This is the lower front skin of a cleaning robot. Datum: floor under the drive axle's middle; arcs centre 8 mm behind it, angles from the nose.
- Frame rail: radius 351, M4 threads 63 high at 0, ±28, ±56°.
- Bumper strip: on radius 354, 40 to 74 high, to ±72°; lead at 14°, 63 high.
- Drop sensors look out underneath, 30 high at radius 354.
- Side rollers 76 x 24, centred 324.5 out, 107 ahead, 90 to 114 high, on 12 mm spacers.
- Drive wheels: 140 diameter, from 291 out.
- Lidar: 272 ahead, needs 270° free from 208 to 243 high.
- Camera: window 68 x 14, upright, 310 ahead, 134 high, looking 35° up.
- Bracket: 230 ahead, M3 threads ±22, 218 high.
- Upper shell: radius 320 about a point 18 behind the axle, scoops 35 deep at ±31°.
- Rear seam: 33 behind the axle.
- Bumps of up to 27 J. 600 yearly.

The skin narrows to a crease below the waist and widens again above it, from radius 345 to 306 and back to about 317. A mould that opened upward would lock there. I draw the piece toward the nose, which also frees the scoops, the camera's window and the V behind the lidar.

ABS with a 3 mm wall takes knocks and moulds well at this size. Most inside corners have about 1.5 mm radius. Ledges have 0.6 degrees of draft, and the wheel arches' tops rise 3.5 degrees to the rear, so that the mould's steel can shut on them.

The foot is a plain arc of radius 354. It lies almost on the frame's rail, so a bump passes straight into steel. Its lower edge is about 39 mm high at the nose, above the drop sensors' view.

Pockets leave the side rollers about 4 mm on their inner side. Two bosses reach back to the bracket. The V's walls stand at 45 degrees, in line with the lidar's centre: its front corners are 29 mm off the middle and its rear ends 305 mm. So the V hides 90 degrees, which is all that the lidar can spare; front corners 33 mm out would hide 97 degrees and leave it 263 of the 270 it needs. Beside the dock's hook springs the V's wall is thinned to 1.5 mm and clears them by about 0.5 mm; at 3 mm it would touch them. The rear cover's edges, 320 mm out at the seam, still hide 93 degrees, which leaves the lidar 267. I ask the cover's designer to bring them in to 305 mm at the lidar's height.

The part in FreeCAD (millimetres):

```python
"""Skirt."""

import math
import FreeCAD as App
import Part
from FreeCAD import Vector

SIDES = (1, -1)  # left, right


def sin(a):
    return math.sin(math.radians(a))


def cos(a):
    return math.cos(math.radians(a))


def tan(a):
    return math.tan(math.radians(a))


def across(x):
    """The sketch plane (y, z) at x."""
    return App.Placement(Vector(x, 0, 0), App.Rotation(Vector(1, 1, 1), 120))


def upright(y):
    """The sketch plane (x, z) at y; it looks forward."""
    return App.Placement(Vector(0, y, 0), App.Rotation(Vector(1, 0, 0), 90))


def level(z):
    return App.Placement(Vector(0, 0, z), App.Rotation())


WIDTH = 725
WALL, DRAFT = 3, 0.6  # drawn fore and aft, so toward the nose the ledge falls, the lower edge rises and the flanks draw in
INSIDE_R = WALL / 2  # inside corners between the walls of a moulding
FLANK_LEAN = 2  # the flanks' draft in plan, outside and inside
SEAM_Y = 33
BACK_Y = 43
FOOT_Y, BODY_Y = 8, 18  # centres of the bumper's arc and of the body's arcs
SKIRT_R = 354
SCOOP_AT, SCOOP_HALF = 31, 30  # degrees from the nose
SKIRT_ROWS = [(5, SKIRT_R, FOOT_Y, 0, 0), (76, SKIRT_R, FOOT_Y, 0, 0), (96, 345, FOOT_Y, 0, 0), (166, 306, BODY_Y, 27, 10), (214, 319, BODY_Y, 34, 0)]
SKIRT_LOW = 35
LEDGE_Z = 208
SLOT_Z = 243
WAIST = [(305, SEAM_Y), (29, -243)]  # the slot's back wall, a V that leaves the lidar 270 degrees
SPRING_ROOM = [(241, -40), (257, -40), (259, 30), (239, 30)]  # in plan, round the dock's left hook spring; it widens to the rear, as the mould's core leaves that way
ARCH_R, ARCH_LEAN = 75, 3.5  # the arch's top rises to the rear
POCKET_X, POCKET_Y, POCKET_Z = 283, -66, (80, 121)
WINDOW, NOSE_WINDOW = (68, 14), ((0, -310, 134), 35)  # length, width; place, degrees up
WAIST_SCREW = (22, 218)
RAIL_SCREWS, RAIL_SCREW_Z = (-56, -28, 0, 28, 56), 63  # degrees; behind the bumper
WHEEL_D = 140
AXLE_Z = WHEEL_D / 2
ROLLER_D = 76
ROLLER_Y = -107
ROLLER_Z = 90
ROLLER_X = (WIDTH - ROLLER_D) / 2
SPACER = (9, 12)
POST, POST_Y = (40, 20, 3), -218


def around(radius, angle, z, centre=BODY_Y):
    """The point at an angle from the nose, positive to the left."""
    return Vector(radius * sin(angle), centre - radius * cos(angle), z)


def looking(point, angle, rise=0):
    """A place that looks outward at that angle from the nose, x level."""
    return App.Placement(point, App.Rotation(Vector(0, 0, 1), angle) * App.Rotation(Vector(1, 0, 0), 90 - rise))


def outline(corners):
    """A face from corners (x, y) or (x, y, radius)."""
    arcs, ends = [], []
    for before, corner, after in zip([corners[-1], *corners], corners, [*corners[1:], corners[0]]):
        here, radius = Vector(*corner[:2]), corner[2] if len(corner) > 2 else 0
        if not radius:
            ends.append((here, here))
            arcs.append(None)
            continue
        a = (Vector(*before[:2]) - here).normalize()
        b = (Vector(*after[:2]) - here).normalize()
        half = math.degrees(a.getAngle(b)) / 2
        start, end = here + a * (radius / tan(half)), here + b * (radius / tan(half))
        middle = here + (a + b).normalize() * (radius / sin(half) - radius)
        ends.append((start, end))
        arcs.append(Part.Arc(start, middle, end).toShape())
    edges = []
    for arc, a, b in zip(arcs, ends, [*ends[1:], ends[0]]):
        if arc:
            edges.append(arc)
        if (a[1] - b[0]).Length > 1e-6:
            edges.append(Part.LineSegment(a[1], b[0]).toShape())
    return Part.Face(Part.Wire(edges))


def both_sides(half):
    """Corners of a shape that is symmetric about x = 0, from those of its left half."""
    return [*half, *((-c[0], *c[1:]) for c in reversed(half) if c[0])]


def slot(length, width):
    return outline(both_sides([(length / 2, -width / 2, width / 2), (length / 2, width / 2, width / 2)]))


def prism(face, plane, amount):
    return face.transformed(plane.toMatrix()).extrude(plane.Rotation.multVec(Vector(0, 0, amount)))


def tapered(shape, plane, amount, angle):
    """A drafted prism; shape(inset) gives its outline."""
    far = plane * level(amount)
    return Part.makeLoft([
        shape(0).OuterWire.transformed(plane.toMatrix()),
        shape(abs(amount) * tan(angle)).OuterWire.transformed(far.toMatrix()),
    ], True, True)


def peg(place, d, z0, z1, angle=0):
    """A cylinder along a place's z; with an angle it narrows from z0 to z1."""
    base = place.multVec(Vector(0, 0, z0))
    way = place.Rotation.multVec(Vector(0, 0, z1 - z0))
    height = abs(z1 - z0)
    if angle:
        return Part.makeCone(d / 2, d / 2 - height * tan(angle), height, base, way)
    return Part.makeCylinder(d / 2, height, base, way)


def lathe(profile):
    """The solid of revolution about z of corners (radius, z)."""
    points = [Vector(r, 0, z) for r, z in profile]
    return Part.Face(Part.makePolygon([*points, points[0]])).revolve(Vector(0, 0, 0), Vector(0, 0, 1), 360)


def scoop(angle):
    """How much of a scoop's depth is reached at an angle from the nose."""
    off = abs(abs(angle) - SCOOP_AT) / SCOOP_HALF
    return cos(90 * off) ** 2 if off < 1 else 0


def flank(radius, centre, y, lean=FLANK_LEAN):
    """Half the base's width behind its widest arc, where it runs on straight with some degrees of draft."""
    return radius * cos(lean) + (y - centre + radius * sin(lean)) * tan(lean)


def spline(points, start, end):
    """A cubic spline through points at parameters 0, 1, 2..., with the given derivatives at its ends."""
    count = len(points)
    slopes, ratios = [start], [0.0]
    for k in range(1, count - 1):
        ratio = 1 / (4 - ratios[-1])
        slopes.append(((points[k + 1] - points[k - 1]) * 3.0 - slopes[-1]) * ratio)
        ratios.append(ratio)
    slopes.append(end)
    for k in range(count - 2, 0, -1):
        slopes[k] = slopes[k] - slopes[k + 1] * ratios[k]
    inner = [points[k] * 2.0 - points[k + 1] + (slopes[k] * 2.0 + slopes[k + 1]) * (1 / 3) for k in range(1, count - 1)]
    poles = [points[0], points[0] + start * (1 / 3), *inner, points[-1] - end * (1 / 3), points[-1]]
    curve = Part.BSplineCurve()
    curve.buildFromPolesMultsKnots(poles, [4, *[1] * (count - 2), 4], [float(k) for k in range(count)], False, 3)
    return curve


def plan(z, radius, centre, depth, rise=0, lean=FLANK_LEAN):
    """The base's outline at one height."""
    angles = [(90 - lean) * k / 22 for k in range(-22, 23)]
    front = [around(radius - depth * scoop(a), a, z + rise * scoop(a), centre) for a in angles]
    ways = [Vector(cos(a), sin(a), 0) * (math.radians(angles[1] - angles[0]) * radius) for a in (angles[0], angles[-1])]
    rear = [Vector(s * flank(radius, centre, 2 * BACK_Y, lean), 2 * BACK_Y, z) for s in SIDES]
    corners = [front[-1], *rear, front[0]]
    return Part.Wire([spline(front, *ways).toShape(), *(Part.LineSegment(a, b).toShape() for a, b in zip(corners, corners[1:]))])


def wedge(low, high, rear=SEAM_Y, half=500, front=-500, draft=DRAFT):
    """What lies ahead of rear between two heights, with draft toward the nose."""
    fall = lambda y: (SEAM_Y - y) * tan(draft)
    return prism(outline([(rear, low + fall(rear)), (rear, high - fall(rear)), (front, high - fall(front)), (front, low + fall(front))]), across(-half), 2 * half)


def waist(inset):
    """The V behind the lidar, in plan."""
    (x0, y0), (x1, y1) = WAIST
    slope = (x0 - x1) / (y0 - y1)
    x = lambda y: x1 + (y - y1) * slope - inset * math.hypot(1, slope)
    return outline(both_sides([(x(y0 + 1), y0 + 1), (x(y1 + inset), y1 + inset, 8 - inset)]))


def roller_pocket(side, grow):
    def shape(inset):
        x, low, high = POCKET_X - grow + inset, POCKET_Z[0] - grow + inset, POCKET_Z[1] + grow - inset
        return outline([(side * x, low, 2 + grow), (side * 400, low), (side * 400, high), (side * x, high, 12 + grow)])
    return tapered(shape, upright(POCKET_Y + grow), 200, -DRAFT)


def girth(edges, low, high):
    """The edges that run round the base ahead of its seam, between two heights."""
    return [edge for edge in edges for box in [edge.optimalBoundingBox()] if low < box.ZMin and box.ZMax < high and box.YMin < SEAM_Y]


def waist_foot(edges):
    """The edges where the V stands on the ledge; the ledge's rim lies further out."""
    reach = WAIST[0][0] - WAIST[0][1] + 8
    return [e for e in girth(edges, LEDGE_Z - 12, SLOT_Z) if all(abs(v.X) - v.Y < reach for v in e.Vertexes)]


def pocket_rim(edges):
    """The edges where the rollers' pockets leave the body, above its foot."""
    return [
        e for e in edges
        if SKIRT_ROWS[2][0] + 1 < e.CenterOfMass.z < POCKET_Z[1] + 10
        and e.CenterOfMass.y < POCKET_Y
        and all(math.hypot(v.X, v.Y - FOOT_Y) > 315 for v in e.Vertexes)
    ]


def skirt_form(wall):
    """The skirt as a solid, or what lies a wall's thickness inside it."""
    slants = [math.hypot(1, (b[1] - b[2] - a[1] + a[2]) / (b[0] - a[0])) for a, b in zip(SKIRT_ROWS, SKIRT_ROWS[1:])]
    insets = [1, 1, slants[2], slants[2], slants[3]]
    rows = [plan(z - wall * (k == 0), r - wall * inset, *more) for k, ((z, r, *more), inset) in enumerate(zip(SKIRT_ROWS, insets))]
    form = Part.makeLoft(rows, True, True)
    form = form.common(wedge(0, LEDGE_Z - wall, SEAM_Y + 1)).removeSplitter()
    if wall == WALL:
        form = form.makeFillet(INSIDE_R, girth(form.Edges, LEDGE_Z - 12, LEDGE_Z))  # under the ledge
    form = form.fuse(prism(waist(wall), level(LEDGE_Z - 12), 80)).removeSplitter()
    if not wall:
        form = form.makeFillet(INSIDE_R, waist_foot(form.Edges))  # the foot of the V
        form = form.makeFillet(INSIDE_R, girth(form.Edges, SKIRT_ROWS[3][0] - 1, LEDGE_Z - 12))  # the crease
    form = form.cut([roller_pocket(side, wall) for side in SIDES])
    if wall == WALL:
        form = form.makeFillet(INSIDE_R, pocket_rim(form.Edges))  # over the rollers' pockets
    return form


def window_cut(place):
    """A camera's opening, cut along the draw."""
    return slot(*WINDOW).transformed(place.toMatrix()).translated(Vector(0, -12, 0)).extrude(Vector(0, 24, 0))


def wheel_arches():
    top = lambda y: (y, AXLE_Z + ARCH_R + (y - SEAM_Y / 2) * tan(ARCH_LEAN))
    return prism(outline([(-ARCH_R, -50), (*top(-ARCH_R), ARCH_R - 4), top(60), (60, -50)]), across(-450), 900)


NOSE_PLACE = looking(Vector(*NOSE_WINDOW[0]), 0, NOSE_WINDOW[1]) * App.Placement(Vector(0, 0, 0), App.Rotation(Vector(0, 0, 1), 90))
SKIRT_SCREWS = [looking(around(SKIRT_R, a, RAIL_SCREW_Z, FOOT_Y), a) for a in RAIL_SCREWS]
BUMPER_LEAD = looking(around(SKIRT_R, 14, RAIL_SCREW_Z, FOOT_Y), 14)
WAIST_SCREWS = [looking(Vector(s * WAIST_SCREW[0], WAIST[1][1], WAIST_SCREW[1]), 0) for s in SIDES]
NOSE_BRACKET_Y = POST_Y - POST[1] / 2 - 2  # its front face
ROLLERS = [App.Placement(Vector(s * ROLLER_X, ROLLER_Y, ROLLER_Z), App.Rotation()) for s in SIDES]
drilled = True

skirt = skirt_form(0)
skirt = skirt.common(wedge(SKIRT_LOW, SLOT_Z + 2))
skirt = skirt.cut(skirt_form(WALL))
skirt = skirt.cut([prism(waist(WALL / 2), level(LEDGE_Z - 12), 80).common(prism(outline([(s * x, y) for x, y in SPRING_ROOM]), level(LEDGE_Z - 10), 50)) for s in SIDES])  # half a wall beside the hook springs
skirt = skirt.cut([wheel_arches(), window_cut(NOSE_PLACE)])
skirt = skirt.fuse([peg(place, 8, -1, WAIST[1][1] - NOSE_BRACKET_Y, 1) for place in WAIST_SCREWS])
skirt = skirt.cut([peg(place, 4, 0, WAIST[1][1] - NOSE_BRACKET_Y, -0.6) for place in WAIST_SCREWS])
if drilled:
    screw = lathe([(0, 1), (4.5, 1), (4.5, 0), (2.25, -2.25), (2.25, -5), (0, -5)])
    skirt = skirt.cut([screw.transformed(place.toMatrix()) for place in SKIRT_SCREWS])
    skirt = skirt.cut(peg(BUMPER_LEAD, 5, 1, -5))
    skirt = skirt.cut([peg(place, SPACER[1] + 1, -15, -8) for place in ROLLERS])

result = skirt
Part.show(result)
```
